A 6 mm sensor cable runs along the upper edge of a cast drive case, its centre 5.5 mm outside the edge and 3.4 mm below the flat top, and this part holds it there. The top has a recess 0.4 mm deep for it under a cover's gasket: a 10.4 mm wide path in from the edge to a cross slot 16 x 3 mm, centred 4.5 mm from the edge. Below the edge the case's wall slopes outward at 21 degrees; the gasket must still seal over the part, oil and dust are about, and two per drive make 1,600 a year.

Since the gasket must seal across it, the clip is 0.4 mm sheet that lies flush in the recess. A T-shaped foot, 15.6 x 2.6 mm, drops into the cross slot with 0.4 mm of play and cannot pull out once the cover is down, so no screw is needed.

Outside the edge the 10 mm wide strip curls half a turn, at 3 mm inside radius, over and under the cable. The curl stays open toward the case, where the sloping wall leaves only about 1 mm beside the cable, so it cannot slip out.

Stainless steel 304 needs no coating, which would thicken the foot. The blank is laser cut, so no press tool is needed; then it is curled and its edges are brushed.

The part in CadQuery (millimetres):

```python
"""Cable clip.

y counts from the drive's middle, so the edge of the case's flat top (the deck) lies at y = -52;
z = 0 is the recess's floor, 0.4 below that top.
"""

import cadquery as cq

CABLE_D = 6
CABLE_Y = -57.5
CABLE_CLIP_W = 10
CABLE_CLIP_CURL = 180
STRIP_T, CLIP_FOOT_L, CLIP_FOOT_W, CLIP_FOOT_Y, CLIP_PLAY = 0.4, 16, 3, -47.5, 0.4  # each clip's T-shaped foot is let into the deck, flush under the gasket

toe = (CLIP_FOOT_W - CLIP_PLAY) / 2

foot = (
    cq.Workplane("XY", origin=(0, CLIP_FOOT_Y, 0))
    .box(CLIP_FOOT_L - CLIP_PLAY, 2 * toe, STRIP_T, centered=(True, True, False))
    .edges("|Z")
    .fillet(toe - 0.1)
)

strip = cq.Workplane("XY", origin=(0, CABLE_Y, 0)).box(
    CABLE_CLIP_W, CLIP_FOOT_Y - CABLE_Y, STRIP_T, centered=(True, False, False)
)

curl = (
    cq.Workplane("XZ", origin=(0, CABLE_Y, -CABLE_D / 2))
    .center(0, 0)
    .moveTo(0, (CABLE_D + STRIP_T) / 2)
    .rect(CABLE_CLIP_W, STRIP_T)
    .revolve(CABLE_CLIP_CURL, (0, 0, 0), (1, 0, 0))
)

result = foot.union(strip).union(curl)
```
